This part closes the electronics bay in the underside of a sewer crawler and comes off for service. Measured from the rear axle line, the bay's mouth runs from x = -23 to 245 mm and 34 mm either side of the middle, with 8.5 mm corners. It lies in the floor of a channel 86 mm wide and 7 mm deep, whose flat seat runs from x = -31 to 256 mm; nothing may stand out of the channel, because the crawler scrapes over debris. At the tail a 10 mm chamfer at 45 degrees along the hull's lower edge cuts the channel's sides down, from their full depth at x = -24 mm to nothing at x = -31 mm. The hull has M3 threads at x = -24, 30, 84, 138, 192 and 246 mm, 39.3 mm either side, and two on the middle line at x = -28.2 and 250.2 mm. The bay is charged to 0.3 bar and must be tight to IP68 in sewage. 200 are needed a year.

The plate has to seal a long mouth with little land round it. Inside pressure reaches out to the seal and pushes with 0.03 x 272 x 72 = 588 N, or 45 N for each of thirteen screws, so stiffness and sealing matter more than strength. I take 6061-T6, 3 mm thick, with a rib across the tail that makes it 6.5 mm there. Across the 78.6 mm between the screw rows the pressure bends it by about 0.1 mm at 15 MPa.

The outline is 281 x 85.4 mm, which leaves 0.3 mm to each side of the channel. A groove 2 mm wide and 1.15 mm deep for a 1.5 mm O-ring runs 2 mm outside the mouth. That squeezes the cord 23 per cent and leaves 1.85 mm of metal under it. The thirteen 3.4 mm holes stay outside the groove, with at least 0.5 mm of land between, so no screw needs a seal. Button heads 1.65 mm high still lie 2.35 mm inside the channel where it has its full depth. 
The chamfer at the tail leaves no room for a middle screw. At x = -28.2 mm the sides are only 2.8 mm deep, so plate and head, 4.65 mm together, would stand out by 1.85 mm, and a plate that reached the seat's rear end would stand out there by its full 3 mm. So the plate ends at x = -27.5 mm, where the sides are 3.5 mm deep, and keeps 1.5 mm of land behind the groove. The domed heads of the two corner screws stay about 0.5 mm inside as well. The hull's thread at x = -28.2 mm stays empty; it is blind and lies outside the seal.

The rib does that screw's work. It is 3.5 mm high and runs between the corner screws' heads from x = -23.5 to -13 mm, where the channel has its full depth, and so lies 0.5 mm inside. Plate and rib together have I = 10.5 x 6.5³ / 12 = 240 mm⁴. Under 3 N/mm, which I assume for cord and pressure, they bend by 5 x 3 x 78.6⁴ / (384 x 69000 x 240) = 0.09 mm between the corner screws, and leave 0.26 of the cord's 0.35 mm squeeze. A plain 3 mm strip of that width would bend by 0.9 mm and open the seal. Each corner screw takes 3 x 78.6 / 2 = 118 N from the rib, which is little for an M3.

It is milled from 8 mm plate, stretched (T651) so that it stays flat: groove, holes and outline in one clamping keep the narrow land true. A second clamping, with the seal's face down on a vacuum plate, takes the outer face down to 3 mm round the rib.

CAD program (CadQuery, mm):

```python
"""Belly plate."""

import cadquery as cq

RAIL_Y = 43
BELLY_T = 3
BELLY_X = (-27.5, 253.5)  # the hull's tail chamfer leaves the channel 3.5 deep at the rear end
RIB_X, RIB_Y, RIB_H = (-23.5, -13), 35.5, 3.5  # between the corner screws' heads, in place of a middle screw at the tail
BAY_X = (-23, 245)
BAY_Y = 34
BAY_R = 8.5
BELLY_SCREWS = [(x, s * 39.3) for x in range(-24, 247, 54) for s in (1, -1)] + [(BAY_X[1] + 5.2, 0)]
GROOVE_W = 2
GROOVE_DEPTH = 1.15
CLEAR = {1.6: 1.8, 2: 2.4, 3: 3.4, 4: 4.5, 6: 6.6}


def oblong(x0, x1, half, r, z, height):
    """A block with rounded corners, standing on z."""
    return (
        cq.Workplane("XY", origin=((x0 + x1) / 2, 0, z))
        .box(x1 - x0, 2 * half, height, centered=(True, True, False))
        .edges("|Z")
        .fillet(r)
    )


def band(x0, x1, half, r, width, z, height):
    """A band along a rounded rectangle."""
    w = width / 2
    outer = oblong(x0 - w, x1 + w, half + w, r + w, z, height)
    return outer.cut(oblong(x0 + w, x1 - w, half - w, r - w, z, height))


BELLY_SEAL = (BAY_X[0] - 2, BAY_X[1] + 2, BAY_Y + 2, BAY_R + 2)

result = (
    oblong(*BELLY_X, RAIL_Y - 0.3, 4, 0, BELLY_T)
    .union(oblong(*RIB_X, RIB_Y, 2, -RIB_H, RIB_H))  # on the outer face
    .cut(band(*BELLY_SEAL, GROOVE_W, BELLY_T - GROOVE_DEPTH, GROOVE_DEPTH))
    .copyWorkplane(cq.Workplane("XY", origin=(0, 0, BELLY_T)))
    .pushPoints(BELLY_SCREWS)
    .hole(CLEAR[3], BELLY_T)
)
```
